The fixed half of a lamp's telescoping column is visible, should look like old brass and takes 6.2 N m of bending in dry rooms. Heights start at the neck it stands on: an M20x1 spigot 18 mm long enters from below, and at 305 mm the 22 mm flange of a gland seats on top, with another such spigot reaching down, while a collar with a 22.3 mm mouth passes over that end. Inside, an 18.7 mm guide plug slides and turns between 85 and 188 mm, with a 2 mm O-ring in a groove of 15.6 mm floor diameter that needs about 15% squeeze, above a spiral lead 17.5 mm across; an M3 stop screw, 3 mm long under its head, must enter at 191 mm and end 8 mm from the axis, and the yearly need is 12,000.

A 19 mm bore settles most of this. It is the core size for M20x1, it gives the guide plug 0.3 mm of play, and it squeezes the O-ring from 2 to 1.7 mm, which is 15%. The stop screw sets the outside: 8 mm plus its 3 mm length is an 11 mm radius, so the tube is 22 by 1.5 mm, which also passes the collar's mouth.

Mild steel tube of that size is sawn to 305 mm, faced, and tapped 20 mm deep at both ends, so each 18 mm spigot seats on its shoulder before the thread runs out. Beside the threads 1.0 mm of wall remains. There 6.2 N m over 331 mm³ is 19 MPa, far below the steel's 235.

The hole for the stop screw is tapped through the plain wall, where 1.5 mm gives three turns of thread. The outside is polished and brass plated, with the threads masked, then darkened to the tone of old brass and lacquered.

The model, in FreeCAD:

```python
"""Lower tube."""

import FreeCAD as App
import Part
from FreeCAD import Vector

PITCH = 1
SCREW_D = 3
STOP_SCREW_L = 3
NECK_Z = 81
LOWER_D = 22
LOWER_THREAD = 20
LOWER_SPIGOT = 18
TAP_RUN = 2
COLLAR_Z = 385.5
SKIRT = 2
GLAND_OUT = 14
FLANGE_T = 1.5
STRIP_L = 99
GLAND_L = GLAND_OUT + FLANGE_T + LOWER_SPIGOT
LOWER_TOP = COLLAR_Z + SKIRT - FLANGE_T
SLEEVE_Z = COLLAR_Z + SKIRT + GLAND_OUT
STRIP_Z = SLEEVE_Z - GLAND_L - STRIP_L
STOP_Z = STRIP_Z + SCREW_D


def tapped_tube(d, thread, depth, length):
    tube = Part.makeCylinder(d / 2, length)
    bore = Part.makeCylinder((thread - PITCH) / 2, length)
    bottom = Part.makeCylinder(thread / 2, depth)
    top = Part.makeCylinder(thread / 2, depth, Vector(0, 0, length - depth))
    return tube.cut(bore).cut(bottom).cut(top)


# for the stop screw, at the back
stop_hole = Part.makeCylinder(
    SCREW_D / 2,
    STOP_SCREW_L,
    Vector(LOWER_D / 2, 0, STOP_Z - NECK_Z),
    Vector(-1, 0, 0),
)

result = tapped_tube(
    LOWER_D, LOWER_THREAD, LOWER_SPIGOT + TAP_RUN, LOWER_TOP - NECK_Z
).cut(stop_hole)
Part.show(result)
```
